This piece swings in the wrist of a small robot arm and carries the servo that rolls the gripper.

Swing axis, along y:
- on one side a servo horn, 20 mm across, four M3 threads on a 14 mm circle, with a centre screw that has a 5.7 mm head;
- on the other the inner ring of a bearing, 3 mm bore, its end 34.3 mm from the horn's face. The bearing's fixed support begins 1.2 mm behind that end.

The horn's screws and its centre screw go in from inside the piece, the centre screw when the piece already hangs between its supports.

Roll servo: its shaft is square to the swing axis and 27 mm from it. Its ears' faces lie 23.5 mm from the swing axis. The case, 40.7 x 19.7 mm, reaches from the shaft back over the swing axis; ear holes are at 49 x 10 mm.

Gripper and load put up to 0.25 N m on the roll servo's mounting. Quantity: 2,000 a year.

The roll servo needs a flat seat and the swing axis two cheeks, so the part is a short channel: 1.9 mm 5052-H32, laser-cut, with two bends.

It is 32.2 mm wide outside. That leaves 2.1 mm to the bearing's ring, which a clinched M3 standoff 4 mm long, flush inside the cheek, fills exactly. The support stays 3.3 mm away.

The horn's cheek has 3.2 mm screw holes. The opposite cheek has four 4.6 mm holes in line with them, so a driver reaches straight across, and a thin key reaches the centre screw through the standoff's bore.

The cheeks are 27 mm wide and stand only around the swing axis. Forward of them the seat is a flat frame with strips 2.2 mm wide beside the servo's window. If they alone took 0.25 N m, the front screws would pull 5 N at 28 mm: about 55 MPa, which is safe, and the screwed-in case stiffens them. The servo's M4 holes are tapped in the sheet.

The model, in build123d:

```python
"""Wrist cradle: origin on the roll servo's shaft, in the plane of its ears' faces, z toward the gripper.
The swing axis runs along y through x = -27, z = -23.5; the horn is on the side of +y."""

from math import cos, radians, sin
from build123d import *

T = 1.9
BEND_R = T
BEND = BEND_R + T
M4 = 4
M3_CLEAR = 3.2
CLINCH_HOLE = 4.2
SERVO_L, SERVO_W, SERVO_H, SERVO_MID = 40.7, 19.7, 42.9, -10
EAR_T = 2.5
EAR_HEIGHT = 26.8
SERVO_BOTTOM = -EAR_HEIGHT - EAR_T
EAR_PITCH = (49, 10)
SPLINE_TOP = SERVO_BOTTOM + SERVO_H
WINDOW_PLAY = 0.25
HORN_WEB = 2
HORN_PCD = 14
HORN_TOP = SPLINE_TOP + HORN_WEB  # every horn seats on the end of its spline
HORN_EYE = 6.4  # room for the centre screw's head
PIVOT_W = 4
PIVOT_FLANGE_T = 0.9
PIVOT_PROUD = PIVOT_W - PIVOT_FLANGE_T - T
PIVOT_POST = 4  # the arm's inner rings are screwed onto self-clinching M3 standoffs of this length
PIVOT_GAP = PIVOT_PROUD + PIVOT_POST - T  # between the two sheets of a pivot
FORK_HALF = 26.5
CRADLE_FAR, CRADLE_NEAR = FORK_HALF - HORN_TOP, -(FORK_HALF - T - PIVOT_GAP)
CRADLE_HALF = (CRADLE_FAR - CRADLE_NEAR) / 2
CRADLE_X, CRADLE_CHEEK_W, CRADLE_PIVOT = (-40.5, 18), 27, (-27, -23.5)


def outline(*corners):
    """A polygon through corners (x, y) or (x, y, radius)."""
    points = [c[:2] for c in corners]
    if sum(a[0] * b[1] - a[1] * b[0] for a, b in zip(points, points[1:] + points[:1])) < 0:
        points.reverse()
    with BuildSketch() as sketch:
        Polygon(*points, align=None)
        for x, y, radius in (c for c in corners if len(c) == 3):
            fillet(sketch.vertices().sort_by_distance((x, y, 0))[0], radius)
    return sketch.sketch


def symmetric(*corners):
    """An outline from its half on the side of +y."""
    return outline(*corners, *[(x, -y, *rest) for x, y, *rest in reversed(corners)])


def polar(radius, angle, about=(0, 0)):
    return about[0] + radius * cos(radians(angle)), about[1] + radius * sin(radians(angle))


def bend(x_span, y, z, up):
    """A right-angle bend along x on the side of -y: outer faces at y and z, its leg going up (1) or down (-1)."""
    with BuildPart() as corner:
        with BuildSketch(Plane.YZ.offset(x_span[0])):
            with Locations((y + BEND, z + up * BEND)):
                Circle(BEND)
                Circle(BEND_R, mode=Mode.SUBTRACT)
                Rectangle(BEND, BEND, align=(Align.MAX, Align.MAX if up > 0 else Align.MIN), mode=Mode.INTERSECT)
        extrude(amount=x_span[1] - x_span[0])
    return corner.part


EAR_HOLES = [(SERVO_MID + i * EAR_PITCH[0] / 2, j * EAR_PITCH[1] / 2) for i in (1, -1) for j in (1, -1)]
HORN_HOLES = [polar(HORN_PCD / 2, 90 * k) for k in range(4)]


def servo_window(hole):
    """Window, rib notches and four holes for a standard-size servo."""
    with BuildSketch() as sketch:
        with Locations((SERVO_MID, 0)):
            RectangleRounded(SERVO_L + 2 * WINDOW_PLAY, SERVO_W + 2 * WINDOW_PLAY, 0.6)
            SlotOverall(EAR_PITCH[0] + 3, 2.2)
        with Locations(*EAR_HOLES):
            Circle(hole / 2)
    return sketch.sketch


def horn_pattern(hole=M3_CLEAR, eye=HORN_EYE):
    """Four holes on a circle of 14 and the centre hole, for a 25T disc horn."""
    with BuildSketch() as sketch:
        Circle(eye / 2)
        with Locations(*HORN_HOLES):
            Circle(hole / 2)
    return sketch.sketch


(x, z), half = CRADLE_PIVOT, CRADLE_CHEEK_W / 2
cheek = outline((x - half, T - BEND), (x + half, T - BEND), (x + half, z - 11, 10), (x - half, z - 11, 10))
with BuildPart() as cradle:
    with BuildSketch():
        add(symmetric((CRADLE_X[0], CRADLE_HALF - BEND), (CRADLE_X[1], CRADLE_HALF - BEND, 1.5)))
        add(servo_window(M4), mode=Mode.SUBTRACT)
    extrude(amount=T)
    add(bend((x - half, x + half), -CRADLE_HALF, T, -1))
    mirror(about=Plane.XZ)
    with BuildSketch(Plane.XZ.offset(CRADLE_HALF - T)):
        add(cheek)
        with Locations(CRADLE_PIVOT):  # the four holes let a driver through to the horn's screws
            add(horn_pattern(4.6, CLINCH_HOLE), mode=Mode.SUBTRACT)
    extrude(amount=T)
    with BuildSketch(Plane.XZ.offset(-CRADLE_HALF)):
        add(cheek)
        with Locations(CRADLE_PIVOT):
            add(horn_pattern(), mode=Mode.SUBTRACT)
    extrude(amount=T)

result = cradle.part
```
